When a band saw is set for a mitre, its bow and the plate under it turn 0 to 45° about this pin, which must hold the plate in place yet leave it free to turn. The plate has a 14 mm bore 21 mm long and stands on a base of 2.5 mm sheet with a 10.2 mm hole, under which lie a 2 mm washer and an M10 lock nut 11.4 mm high. Cutting pulls sideways with up to 500 N, a corner of the vise jaw stands 10 mm from the axis above the plate, and dry chips fall around it; 2,000 saws a year take one each.

A plain bolt would clamp the plate when its nut is tightened. This is a shoulder bolt: the shoulder stands on the base and takes the nut's force, so the pin is rigid and the plate still turns. The shoulder is 21.1 mm long, which leaves the plate 0.1 mm of end play.

Its diameter is 13.95 mm in the 14 mm bore. The cutting pull presses it with only 500 / (14 x 21) = 1.7 MPa, so free-cutting steel is strong enough, and it turns and threads quickly.

I turn it from 17 mm hexagon bar, so the head needs no milling. The head measures 9.8 mm from axis to corner and passes the vise jaw at 10 mm, while still covering the bore's edge. The M10 end is 18.9 mm long: sheet, washer and lock nut take 15.9 mm, and 3 mm shows below.

CAD program (CadQuery, mm):

```python
"""Swivel pin. A shoulder bolt: it is drawn down on the base and leaves the plate free to turn."""

from math import sqrt
import cadquery as cq

SWIVEL_PIN_D, SWIVEL_PIN_FLATS, SWIVEL_BOSS = 14, 17, 21
SWIVEL_PIN_L = 40


def hex_head(flats, height):
    corner = flats / sqrt(3) + 0.1
    turned = (
        cq.Workplane("XZ")
        .polyline([
            (0, 0),
            (corner, 0),
            (corner, height - flats / 16),
            (flats / 2 - 0.1, height),
            (0, height),
        ])
        .close()
        .revolve(360, (0, 0), (0, 1))
    )
    hexagon = cq.Workplane("XY").polygon(6, 2 * flats / sqrt(3)).extrude(height)
    return hexagon.intersect(turned)


def shank(d, length):
    lead = min(0.12 * d, 0.6)
    return cq.Workplane("XY").circle(d / 2).extrude(-length).faces("<Z").edges().chamfer(lead)


boss = cq.Workplane("XY").circle((SWIVEL_PIN_D - 0.05) / 2).extrude(-(SWIVEL_BOSS + 0.1))

pin = hex_head(SWIVEL_PIN_FLATS, 7).union(boss).union(shank(10, SWIVEL_PIN_L))

result = pin
```
